- On an inert training dummy, this piece shows the run of a pipe under a plastic pan. It must not be able to carry anything.
- Datum: the middle of the first socket's floor, x along the pan, z up. The pan's underside is at z = -9.
- Two sockets open downward, 190.4 mm apart, each 9 mm deep and 10.3 mm across. The second is 3 mm longer in x. The piece is glued into both.
- A plastic boss, 18 mm long, is bonded below it at x = 105, z = -60, on a stretch that rises by 10 degrees toward +x. A 7 mm band clip sits 13 mm to each side of the boss's middle.
- Keep above z = -90.
- Load: knocks in handling. 2,000 a year.

Solid rod rules out any passage, so I bend 10 mm aluminium rod instead of tube. 5052-H32 bends cold without cracking at these radii and is stiff enough for knocks.

All bends lie in one plane. From the first socket the rod drops by 17 mm, turns by 100 degrees at a radius of 52, and runs straight for 66 mm at the 10 degree slope. Boss and clips need 33 mm of that straight. Two more bends, 22 degrees at a radius of 100 and 58 degrees at 25, bring it upright again at the second socket. The lowest point is 74 mm below the datum.

Three bends add up their springback, and the distance between the ends will scatter. The longer second socket takes up 1.5 mm either way, so nobody has to correct rods by hand. The rod is anodised after bending.

CAD program (CadQuery, mm):

```python
"""Dummy loop."""

import math
import cadquery as cq

LOOP_D = 10
LOOP_PATH = [(17, 100, 52), (66, 22, 100), (20, 58, 25)]  # straight, bend, radius
sin = lambda a: math.sin(math.radians(a))
cos = lambda a: math.cos(math.radians(a))


def loop_path():
    """The loop in the plane XZ, from its front end: its edges, up to its other end."""
    at, heading, path = cq.Vector(0, 0, 0), -90, cq.Workplane("XZ")
    way = lambda a: cq.Vector(cos(a), sin(a), 0)
    for straight, bend, radius in LOOP_PATH:
        start = at + way(heading) * straight
        centre = start + way(heading + 90) * radius
        middle, end = (centre + way(heading - 90 + part * bend) * radius for part in (0.5, 1))
        path = path.lineTo(start.x, start.y).threePointArc(middle, end)
        at, heading = end, heading + bend
    return path.lineTo(at.x, 0)


def make_dummy_loop():
    return cq.Workplane("XY").circle(LOOP_D / 2).sweep(loop_path())  # solid rod


result = make_dummy_loop()
```
